Lower shell of an obstacle sensor that the owner plugs into a drone's back, without tools and without being able to fit it backwards.
- Datum: aircraft centreline, midway between the rotor pairs, ground level; y aft, z up, mm.
- Well in the drone: 15.2 wide, y −38.6 to −27.4, floor at z 59.5, corner radii 3.6 in front and 1.6 behind, widening upward by 0.6° a side. The drone's back reaches z 65.3.
- Socket in the well: 8.6 × 2.6, centred at y −30.2, top at z 63. Four pins come down to it from the board.
- Board: underside at z 71.2, holes of 1.6 at (5.4, −42.5) and (−5.4, −25.2).
- Top shell: meets it at z 74.5; half-widths 11.3 at y −50.4, 12.4 at −26.8, 10.8 at −18.3; it has peg holes above the board's.
- Emitter barrels: 5.2 across, centred on the seam; two along x at y −33, one along y at the rear.
- Front plate: closes the open front of both shells; 20.4 × 9.8 with round ends, centred on the seam, 1.1 thick, from y −49.6 to −48.5, where it needs a stop behind it.
- 100,000 a year.

The drone's well does the guiding, so the shell grows a stem that fills it with 0.1 mm of play a side. The stem copies the unequal corner radii; turned round, it does not enter. It has the well's taper too, so it is loose at first and snug when home, and its foot lands on the well's floor.

The stem is a tube with 1.1 mm walls and an open end. The socket stands up inside it, and the pins are protected by the tube when the sensor lies in a pocket.

The body clears the drone's back by more than 1 mm, so only the stem locates it. Two posts carry the board, and pegs of 1.45 mm on them pass through the board into the top shell, which lines up all three at once.

The piece is moulded in black ABS. Stem, posts and the half-holes for the barrels all release vertically.

The part in build123d (millimetres):

```python
"""Head bottom."""

import math
from build123d import *

THIN = 1.0
DRAFT = 1.0
DEEP_DRAFT = 0.6
HEAD = [(-50.4, 11.3, 6.0), (-26.8, 12.4, 6.9), (-18.3, 10.8, 5.0)]
HEAD_Z = 74.5
HEAD_WALL = 1.1
EYE_Y = -33
EYE_D = 5.2
FACE_SUNK = 0.8
STEM = (7.5, -38.5, -27.5)  # half width, y, y
WELL_Z = 59.5
HEAD_BOARD_Z = 71.2
HEAD_PEGS = [(5.4, -42.5), (-5.4, -25.2)]
BOARD_T = 0.8


def tan(degrees):
    return math.tan(math.radians(degrees))


def both(half):
    """A whole outline from its +x half."""
    return [*half, *((-p[0], *p[1:]) for p in reversed(half) if p[0])]


def rect(x0, x1, y0, y1, r=0):
    return [(x0, y0, r), (x1, y0, r), (x1, y1, r), (x0, y1, r)]


def corners(points):
    """Each corner of a closed outline: its place, the ways to its neighbours, its mitre inward, and whether it is convex."""
    at = [Vector(p[0], p[1]) for p in points]
    turn = math.copysign(1, sum(a.cross(b).Z for a, b in zip(at, at[1:] + at[:1])))
    for before, here, after in zip(at[-1:] + at[:-1], at, at[1:] + at[:1]):
        a, b = (before - here).normalized(), (after - here).normalized()
        m, n = Vector(a.Y, -a.X) * turn, Vector(-b.Y, b.X) * turn
        yield here, a, b, (m + n) / (1 + m.dot(n)), b.cross(a).Z * turn > 0


def inset(points, by):
    """The outline moved inward; its corner radii follow."""
    radii = [p[2] if len(p) > 2 else 0 for p in points]
    return [(*tuple(here + mitre * by)[:2], r and max(r - by * (1 if convex else -1), 0.2)) for (here, _, _, mitre, convex), r in zip(corners(points), radii)]


def outline(points, level, plane=Plane.XY):
    """A closed wire of lines and corner arcs through (x, y, radius)."""
    spot, marks = lambda v: plane.from_local_coords((v.X, v.Y, level)), []
    for (here, a, b, _, _), p in zip(corners(points), points):
        r, half = p[2] if len(p) > 2 else 0, math.acos(a.dot(b)) / 2
        marks.append([here + a * (r / math.tan(half)), here + (a + b).normalized() * (r / math.sin(half) - r),
                      here + b * (r / math.tan(half))] if r else [here])
    edges = []
    for this, following in zip(marks, marks[1:] + marks[:1]):
        edges += [Edge.make_three_point_arc(*map(spot, this))] if len(this) == 3 else []
        edges.append(Edge.make_line(spot(this[-1]), spot(following[0])))
    return Wire(edges)


def stack(layers, plane=Plane.XY):
    """A solid ruled through (outline, level) layers."""
    return Solid.make_loft([outline(points, level, plane) for points, level in layers], ruled=True)


def prism(points, start, end, draft=DRAFT, plane=Plane.XY):
    """The outline at start, drawn to end; it narrows on the way by the draft."""
    return stack([(inset(points, 0), start), (inset(points, abs(end - start) * tan(draft)), end)], plane)


def post(at, d, start, end, draft=DEEP_DRAFT, plane=Plane.XY):
    """A round boss or core pin, d across at start, narrowing toward end."""
    base = Plane(plane.from_local_coords((at[0], at[1], start)), x_dir=plane.x_dir, z_dir=plane.z_dir * math.copysign(1, end - start))
    length = abs(end - start)
    return Solid.make_cone(d / 2, d / 2 - length * tan(draft), length, base) if draft else Solid.make_cylinder(d / 2, length, base)


FRONT_VIEW = Plane((0, 0, 0), x_dir=(1, 0, 0), z_dir=(0, -1, 0))  # outlines in x, z; levels are -y
SIDE_VIEW = Plane.YZ  # outlines in y, z; levels are x


def head_outline(half, high, level):
    return Wire([Edge.make_three_point_arc((half - high, level, HEAD_Z - high), (half, level, HEAD_Z), (half - high, level, HEAD_Z + high)),
                 Edge.make_line((half - high, level, HEAD_Z + high), (high - half, level, HEAD_Z + high)),
                 Edge.make_three_point_arc((high - half, level, HEAD_Z + high), (-half, level, HEAD_Z), (high - half, level, HEAD_Z - high)),
                 Edge.make_line((high - half, level, HEAD_Z - high), (half - high, level, HEAD_Z - high))])


def head_body(way, wall=0.0):
    """The top (1) or bottom (-1) of the obstacle head, or the room in it, which is open in front."""
    whole = Solid.make_loft([head_outline(half - wall, high - wall, y + shift)
                             for (y, half, high), shift in zip(HEAD, (-0.1, 0, 0.1 - wall * 1.2))], ruled=True)
    return whole & prism(rect(-20, 20, HEAD[0][0], HEAD[-1][0] - wall * 1.2), HEAD_Z, HEAD_Z + way * 10, DEEP_DRAFT)


def well_plan(grown=0.0):
    """The front corners are the rounder ones, so that the head goes in one way only."""
    half, front, back = STEM
    return inset(both([(half, front, 3.5), (half, back, 1.5)]), -grown)


def eye_holes():
    return [post((EYE_Y, HEAD_Z), EYE_D + 0.1, -15, 15, 0, SIDE_VIEW), post((0, HEAD_Z), EYE_D + 0.1, 16, 21, 0, FRONT_VIEW)]


def head_half(way):
    """The top (1) or bottom (-1) of the head's shell, with the seats of its eyes and the stop for its face."""
    face_back = HEAD[0][0] + FACE_SUNK + HEAD_WALL
    board = HEAD_BOARD_Z + BOARD_T * (way > 0)
    with BuildPart() as shell:
        add(head_body(way))
        add([head_body(way, HEAD_WALL), *eye_holes()], mode=Mode.SUBTRACT)
        add(prism(rect(-4, 4, face_back, face_back + THIN), HEAD_Z + way * 5.4, HEAD_Z + way * 3.9, 0))
        add([post(at, 3.5, board, HEAD_Z + way * 5.8, -DEEP_DRAFT) for at in HEAD_PEGS])
    return shell.part


def stem(wall=0.0):
    return prism(well_plan(-wall), WELL_Z, HEAD_Z - 5.9 + wall, -DEEP_DRAFT)


with BuildPart() as bottom:
    add([head_half(-1), stem()])
    add(stem(HEAD_WALL), mode=Mode.SUBTRACT)
    add([post(at, 1.45, HEAD_BOARD_Z, HEAD_BOARD_Z + 2.3, 0) for at in HEAD_PEGS])

result = bottom.part
```
